- One of four legs under a 120 g toy drone, each below its own arm.
- Datum: ground at z = 0; x outward from the body's centre.
- Seat: flat pad at z = 66.5, from x = 32 to 56, 10 mm wide. It has a peg hole at x = 48, just under 3 mm at its mouth, and a 1.6 mm pilot hole at x = 42, 6.5 mm deep. A small moulding mark may stand proud at x = 37.
- The foot should stand at least 70 mm out, against tipping on grass, and must not sink in.
- A lamp shines down from the arm at z = 72, from x = 65 outward; stay at least 20 mm below it there.
- Hard landing: 30 N up on one foot.
- Replaced at home with one tool. 400,000 a year.

The foot stands at x = 79.6, well outside the pad, so a hard landing tries to lever the leg off. About the outer edge of its top, 30 N × 28 mm against a screw 9.4 mm inboard gives 90 N of pull. One 2 mm screw with 6 mm of thread takes that, and a peg 3.5 mm long stops the leg from turning.

The leg is polypropylene, so it bends on impact. A solid one would be heavy and would sink in the mould. It is therefore a channel with 1.5 mm walls, open toward the body, where the core draws out and few people look.

The top is 18 mm long, for leverage, and 2 mm thick under the screw's head. From there the leg curves out below the lamp and narrows to 5 mm at the ankle. It ends in a hollowed foot nearly 11 mm across, which spreads the load on grass. A shallow pocket clears the mark at x = 37.

The model, in build123d:

```python
"""Leg."""

import math
from build123d import *

DRAFT = 1
PLAY = 0.1
PAD_Z = 66.5
LEG_CLEAR = 2.2
LEG = [(0, 75, 84.2, 9.2, 0.5), (1.2, 74.2, 85, 10.6, 0.5), (3.2, 74.2, 83, 8.2, 0.5), (5.6, 74.2, 81.2, 6.2, 0.5), (9, 73.7, 79.5, 5.2, 0.48),
       (14, 72.2, 77.7, 5, 0.42), (22, 69, 75, 5.4, 0.35), (32, 63.8, 71.2, 6, 0.3), (42, 56.5, 66.6, 6.6, 0.25), (49, 49, 62.4, 7, 0.2),
       (55, 41, 58.2, 7.2, 0.2), (61, 35.8, 54.4, 7.4, 0.18), (PAD_Z, 33, 51.4, 7.4, 0.18)]
FOOT_X = sum(LEG[0][1:3]) / 2
SPINE_Z, SPINE_H, SPINE_SHARE, SPINE_END = 8.5, 0.4, 0.7, 2  # bead down the outer face, rounded off at its end
FOOT_HOLLOW = [(0, FOOT_X, 3.3), (5.2, 77.9, 1.4)]  # height, x and radius at the sole and at its top
LEG_WALL, LEG_TOP, LEG_CHANNEL_Z = 1.5, 2, 6.5
LEG_SCREW_X = 42
LEG_PEG_X = 48
LEG_PEG = (2.8, 3.5)
GATE_X, GATE_RELIEF = 37, (3.2, 0.3)  # a leg's top has a pocket for the lower shell's gate mark (diameter, depth)


def sloped(degrees, length):
    return math.tan(math.radians(degrees)) * abs(length)


def taper(d, tip_z, root_z, mode=Mode.ADD, draft=DRAFT):
    """A drafted boss or cored hole along z, d across at its tip."""
    radii = d / 2 + sloped(draft, root_z - tip_z), d / 2
    with Locations((0, 0, (tip_z + root_z) / 2)):
        Cone(*(radii if root_z < tip_z else radii[::-1]), abs(root_z - tip_z), mode=mode)


def bore(d, z0, z1, mode=Mode.SUBTRACT):
    with Locations((0, 0, (z0 + z1) / 2)):
        Cylinder(d / 2, abs(z1 - z0), mode=mode)


def spread(rows, count, first=None, crowd=1):
    """More rows, on curves through the given ones that never overshoot. A crowd over 1 sets them closer at the start."""
    rates = [[(v - u) / (b[0] - a[0]) for u, v in zip(a, b)] for a, b in zip(rows, rows[1:])]
    slopes = [rates[0], *([2 * p * q / (p + q) if p * q > 0 else 0 for p, q in zip(a, b)] for a, b in zip(rates, rates[1:])), rates[-1]]
    first, out = rows[0][0] if first is None else first, []
    for i in range(count):
        s = first + (rows[-1][0] - first) * (i / (count - 1)) ** crowd
        k = max(j for j in range(len(rates)) if rows[j][0] <= s)
        h = rows[k + 1][0] - rows[k][0]
        t = (s - rows[k][0]) / h
        out.append([(1 + 2 * t) * (1 - t) ** 2 * a + t * (1 - t) ** 2 * h * p + t * t * (3 - 2 * t) * b + t * t * (t - 1) * h * q
                    for a, b, p, q in zip(rows[k], rows[k + 1], slopes[k], slopes[k + 1])])
    return out


def leg_rows(first=None):
    """Height, inner x, x of the widest line, outer x, half width."""
    return [(z, inner, inner + share * (outer - inner), outer, width / 2) for z, inner, outer, width, share in spread(LEG, 25, first, 1.6)]


def leg_section(z, inner, mid, outer, half):
    """A full oval whose halves lean in from the widest line, for draft."""
    halves = []
    for depth in (outer - mid, inner - mid):
        side = [(0, half), (0.8 * depth, half - sloped(2, depth)), (1.2 * depth, 0.7 * half)]
        halves.append(Edge.make_bezier(*[(mid + x, y, z) for x, y in side + [(x, -y) for x, y in side[::-1]]]))
    return Wire(halves)


def leg_channel(more=0):
    """The hollow that is cored from the leg's inner side, grown into the wall by more."""
    rows, wall = leg_rows(LEG_CHANNEL_Z - 2), LEG_WALL - more
    slants = [math.hypot(1, (b[3] - a[3]) / (b[0] - a[0])) for a, b in zip(rows, rows[1:])]
    with BuildPart(mode=Mode.PRIVATE) as channel:
        sections = []
        for (z, inner, mid, outer, half), slant in zip(rows, slants + slants[-1:]):
            back, end, wide = inner - 2, outer - wall * slant, half - wall
            side = [(back, wide + sloped(2, mid - back)), (back + 0.9 * (end - back), wide - sloped(1, end - back)), (back + 1.15 * (end - back), 0.75 * wide)]
            curve = Edge.make_bezier(*[(x, y, z) for x, y in side + [(x, -y) for x, y in side[::-1]]])
            sections.append(Wire([curve, Edge.make_line(curve @ 1, curve @ 0)]))
        add(Solid.make_loft(sections))
        with BuildSketch(Plane.XZ):
            floor, top, lean = LEG_CHANNEL_Z - more, PAD_Z - LEG_TOP + more, lambda x, at: sloped(DRAFT, 1) * (x - at)
            Polygon((20, floor + lean(20, FOOT_X)), (90, floor + lean(90, FOOT_X)), (90, top - lean(90, LEG_SCREW_X)), (20, top - lean(20, LEG_SCREW_X)), align=None)
        extrude(amount=10, both=True, mode=Mode.INTERSECT)
    return channel.part


def foot_hollow():
    return Solid.make_loft([Wire.make_circle(radius, Plane((x, 0, z))) for z, x, radius in FOOT_HOLLOW], True)


with BuildPart() as leg:
    add(Solid.make_loft([leg_section(*row) for row in leg_rows()]))
    bead = lambda z: SPINE_SHARE * math.sin(math.pi / 2 * min((z - SPINE_Z) / SPINE_END + 0.3, 1))
    add(Solid.make_loft([leg_section(z, mid, mid + 0.5, outer + SPINE_H, half * bead(z)) for z, inner, mid, outer, half in leg_rows(SPINE_Z)]))
    add(leg_channel(), mode=Mode.SUBTRACT)
    add(foot_hollow(), mode=Mode.SUBTRACT)
    with Locations((LEG_PEG_X, 0)):
        taper(LEG_PEG[0] - PLAY, PAD_Z + LEG_PEG[1], PAD_Z)
    chamfer(leg.edges().sort_by(Axis.Z)[-1], 0.4)
    with Locations((LEG_SCREW_X, 0)):
        bore(LEG_CLEAR, PAD_Z - LEG_TOP - 0.5, PAD_Z)
    with Locations((GATE_X, 0)):
        bore(GATE_RELIEF[0], PAD_Z - GATE_RELIEF[1], PAD_Z)

result = leg.part
```
